A glass code disc has to turn with a servo motor's shaft, and its angle must be set after the motor is closed. Heights are from the bracket's face, toward the rear.

The shaft ends in a 1:10 cone, 9.6 mm across at height 0 and ending at 8 mm, with an M3 thread 7 mm deep. The disc is 35 mm across and 1 mm thick, with a 12 mm bore. Its underside belongs at 9.2 mm. It is centred by its tracks to 0.01 mm before the glue sets, so it needs play on its seat.

A fixed holder with a 17.6 mm hole surrounds the axis up to 2 mm. A fixed circuit board lies between 12.1 and 13.7 mm, and its 14 mm hole is the only access. The fitter turns the disc through it to any angle, then locks it there. 4,500 rpm, 100 °C, 20,000 a year.

A matching cone gives both things asked: it centres the hub, and it holds at any angle. An M3 cap screw down the middle draws the hub on. The web under its head starts at 8.5 mm, 0.5 mm beyond the shaft's end, so the cone seats first.

The hub is turned from brass bar, which cuts cleanly, and its cone is bored from the other end. Its body is 16 mm across and turns inside the 17.6 mm hole. The disc rests on a 2.1 mm wide shoulder at 9.2 mm, round an 11.8 mm nose that leaves 0.2 mm for centring.

The nose reaches into the board's hole with 1.1 mm to spare all round. A slot 2.38 mm wide and 1.5 mm deep across its end takes a hollow key, which holds the angle while the screw is tightened through it.

The part in build123d (millimetres):

```python
"""Encoder hub. It stops on the shaft's cone at any angle. A hollow key in its slot turns it until its screw is tightened."""

from build123d import *

M3_CLEAR = 3.4
TAIL_D = 9.6
TAIL_TAPER = 0.1
DISC_BORE = 12
DISC_PLAY = 0.2
HUB_D, H_HUB, H_WEB, H_DISC, H_HUB_SCREW, H_HUB_END = 16, 1.5, 8.5, 9.2, 10.3, 13.5
HUB_EDGE = 0.3
HUB_COUNTERBORE = 6
HUB_SLOT = (2.38, 1.5)


def half_section(points):
    """A closed (radius, z) outline to revolve about Z."""
    with BuildSketch(Plane.XZ) as section:
        with BuildLine():
            Polyline(*points, close=True)
        make_face()
    return section.sketch


def tail_d(height):
    return TAIL_D - TAIL_TAPER * height


mouth, body, nose = tail_d(H_HUB + HUB_EDGE) / 2, HUB_D / 2, (DISC_BORE - DISC_PLAY) / 2
with BuildPart() as hub:
    revolve(half_section([(mouth + HUB_EDGE, H_HUB), (body, H_HUB), (body, H_DISC), (nose, H_DISC), (nose, H_HUB_END - HUB_EDGE), (nose - HUB_EDGE, H_HUB_END),
                          (HUB_COUNTERBORE / 2, H_HUB_END), (HUB_COUNTERBORE / 2, H_HUB_SCREW), (M3_CLEAR / 2, H_HUB_SCREW), (M3_CLEAR / 2, H_WEB),
                          (tail_d(H_WEB) / 2, H_WEB), (mouth, H_HUB + HUB_EDGE)]), Axis.Z)
    with Locations((0, 0, H_HUB_END)):
        Box(HUB_D, *HUB_SLOT, align=(Align.CENTER, Align.CENTER, Align.MAX), mode=Mode.SUBTRACT)

result = hub.part
```
